The front axle of our robot rocks 2.8° each way about one horizontal pin. Below is all that touches it, measured along the pin from its middle.

- Two fixed plates, each 12 mm thick, with 16 mm reamed holes. They occupy 23.1 to 35.1 mm on each side.
- Two bronze bushes in the axle, 16 mm bore, each 16 mm long, from 7 to 23 mm on each side.

The axle can press on the pin with 940 N. The place is splashed with water and grit. The pin goes in from one side only, must not wander out, and must be removable for a change of bushes. One per robot, 60 a year.

Strength is no problem at 16 mm. Half the load, 470 N, acts 14 mm inside each plate's middle: 6.6 N m on 402 mm³, or 16 MPa. Each bush sees 470 / (16 × 16) = 1.8 MPa. The material is chosen for the wet: 303 stainless needs no coating that the bushes would wear off, and it turns cleanly.

The shank is 15.96 mm, a sliding fit in plates and bushes. A 22 mm head, 3 mm thick, stops it against the first plate. Beyond the second plate a groove of 15.2 mm takes a standard 16 × 1 mm circlip. The groove starts 0.1 mm outside the plate, so the pin has almost no end play.

The far end runs on for 2.8 mm past the groove to back the circlip, and its 0.8 mm chamfer finds the holes during fitting.

CAD program (CadQuery, mm):

```python
"""Pivot pin."""

import cadquery as cq

BEAM_W = 40
PIVOT_D = 16
PIVOT_T = 12
BUSH_D = 22
BUSH_T = 3
TUNNEL_HALF = BEAM_W / 2 + BUSH_T + 0.1

PIVOT_HALF, PIVOT_GROOVE = TUNNEL_HALF + PIVOT_T, 15.2  # DIN 471

d = PIVOT_D - 0.04
pin = (
    cq.Workplane("XZ")
    .polyline([
        (0, -PIVOT_HALF - 3),
        (BUSH_D / 2, -PIVOT_HALF - 3),
        (BUSH_D / 2, -PIVOT_HALF),
        (d / 2, -PIVOT_HALF),
        (d / 2, PIVOT_HALF + 0.1),
        (PIVOT_GROOVE / 2, PIVOT_HALF + 0.1),
        (PIVOT_GROOVE / 2, PIVOT_HALF + 1.2),
        (d / 2, PIVOT_HALF + 1.2),
        (d / 2, PIVOT_HALF + 4),
        (0, PIVOT_HALF + 4),
    ])
    .close()
    .revolve(360, (0, 0), (0, 1))
    .faces("<Z").edges("%CIRCLE").chamfer(0.5)
    .faces(">Z").edges("%CIRCLE").chamfer(0.8)
)

result = pin
```
